The shoulder and the elbow of a robot arm should turn on the same shaft, 40 a year in all. From its middle, the inner rings of two 35 x 62 x 18 tapered roller bearings are centred 32 mm out on each side at the shoulder and 42 mm at the elbow, and a ring encoder with 35.08 mm bore is bonded to the shaft between them. The upper arm's two side plates turn with the shaft: they hold it in 35.06 mm recesses that end 57 mm out, gripping it from 44 mm outward at the shoulder and from 54 mm at the elbow, and each has four countersunk M5 holes on a 21 mm circle; the worst radial load is 20 kN, shared by both sides, outdoors.

One plain diameter serves both joints, because nothing on the shaft then fixes where the bearings sit. It is turned between centres from pre-hardened 42CrMo4 and zinc-plated, 114 mm long so that it fills both recesses.

The diameter is 35.025 mm: a light press in the bearings' inner rings, yet still a slip fit in the 35.06 mm recesses. Half-millimetre chamfers lead it in.

At the shoulder each side carries 10 kN with 18.5 mm between the middle of the arm's grip and the bearing's centre. That is 185 Nm, or 44 MPa in a 35 mm shaft. The elbow's lever is shorter, 13.5 mm. Each end has four M5 threads, 14 mm deep, with 4.5 mm of steel outside them. Their screws clamp plates and shaft together, so the shaft turns with the arm and the encoder reads the joint.

CAD program (CadQuery, mm):

```python
"""Pivot shaft."""

import cadquery as cq

LEAD = 0.5

PIVOT_BEARING = (35, 62, 18)
RECESS = 3
UPPER_Z = 54
JOURNAL = PIVOT_BEARING[0] + 0.025
SHAFT_BOLTS = (21, 4, 45)  # pitch circle diameter, count, start angle


def tap(body, m, depth, face):
    """Tapped holes, drawn at their major diameter."""
    d, count, start = SHAFT_BOLTS
    return body.faces(face).workplane(origin=(0, 0, 0)).polarArray(d / 2, start, 360, count).hole(m, depth)


def make_pivot_shaft():
    end, d = UPPER_Z + RECESS, JOURNAL
    shaft = cq.Workplane("XY").circle(d / 2).extrude(end, both=True)
    shaft = shaft.faces("<Z or >Z").edges().chamfer(LEAD)
    for face in (">Z", "<Z"):
        shaft = tap(shaft, 5, 14, face)
    return shaft


result = make_pivot_shaft()
```
